A small motor stands upright beside the welding torch and needs a hood against spatter and knocks. Datum is the motor's axis on the housing's top face, z up.

The face is 69 by 80, from x −35 to 34 and y −40 to 40, with four M4 threads at x ±20, y ±34. The motor is 40 square and reaches z 100. Its lead block stands out to y −24, at z 42. There the 5 mm lead, with its plug of 12 by 9, must leave toward −y through a bought split grommet for a 16 hole.

The torch cable's plug begins at x 48, and the wrist arm lies beyond y −40. From x 30 on and above z 6, its cover stands out to y −32. The motor gives off some heat, and the hood rides at the end of a 2 m arm. We need 400 a year.

Spatter would melt a plastic hood, and a deep box folded from sheet would have open seams. A356 stands the sparks, passes the motor's heat on and is light. At 400 a year I sand cast it, open end on the parting, so one core forms the inside.

The box is 60 square at its root and 107 high, with 3.5 mm walls. Its 1.2° of draft narrows it to about 55.5 at the top. The room inside shrinks too, from 53 to 48.5, but still clears the lead block by 1.4 and the motor's end by 3.5.

At the foot a flange of 67 by 78, 5 thick, covers the housing's face and takes the four M4 screws. It ends 1 short of the wrist arm.

Only the joint face is milled. The 16 hole for the lead is drilled at z 42, straight opposite the block, and the plug goes through it before the grommet is fitted.

The model, in CadQuery:

```python
"""Motor hood. Z is up, but the origin is where the wrist's two axes cross: the brief's datum lies at x -75, y 0, z -150."""

import cadquery as cq

STOCK = 3  # on the machined faces of castings
DRAFT = 1.2  # degrees, on walls that a pattern is drawn along
CLEARANCE = {3: 3.4, 4: 4.5, 5: 5.5, 6: 6.6, 8: 9, 10: 11, 12: 13.5, 16: 18}

MOTOR_6_AT = (-75, 0)
TOWER_AT, TOWER, TOWER_R, TOWER_TOP = (-75.5, 0), (69, 80), 10, -150
HOOD, HOOD_TOP, HOOD_WALL, HOOD_FLANGE = 60, -43, 3.5, 5  # its size at the root, from where the draft narrows it
LEAD_EXIT = -108
LEAD_HOLE_D = 16


def drawn(centre, root, end, width, length, r):
    """An outline extruded with draft: it narrows from its root to its end."""
    outline = cq.Sketch().rect(width, length).vertices().fillet(r)
    return cq.Workplane("XY", origin=(*centre, root)).placeSketch(outline).extrude(end - root, taper=DRAFT)


flange = drawn(TOWER_AT, TOWER_TOP - STOCK, TOWER_TOP + HOOD_FLANGE, TOWER[0] - 2, TOWER[1] - 2, TOWER_R - 1)
hood_skin = drawn(MOTOR_6_AT, TOWER_TOP, HOOD_TOP, HOOD, HOOD, 11).faces(">Z").edges().fillet(6)

room = HOOD - 2 * HOOD_WALL
hood_core = drawn(MOTOR_6_AT, TOWER_TOP - STOCK, HOOD_TOP - HOOD_WALL, room, room, 7.5).faces(">Z").edges().fillet(3)

# joint face
facing = cq.Workplane("XY", origin=(*TOWER_AT, TOWER_TOP)).rect(*TOWER).extrude(-(STOCK + 1))

# screws
screws = (
    cq.Workplane("XY", origin=(*MOTOR_6_AT, TOWER_TOP))
    .rarray(40, 68, 2, 2)
    .circle(CLEARANCE[4] / 2)
    .extrude(HOOD_FLANGE)
)

# J6 lead grommet
lead_hole = (
    cq.Workplane("XZ", origin=(MOTOR_6_AT[0], -24.7, LEAD_EXIT))
    .circle(LEAD_HOLE_D / 2)
    .extrude(HOOD_WALL + 1.5)
)

result = flange.union(hood_skin).cut(hood_core).cut(facing).cut(screws).cut(lead_hole)
```
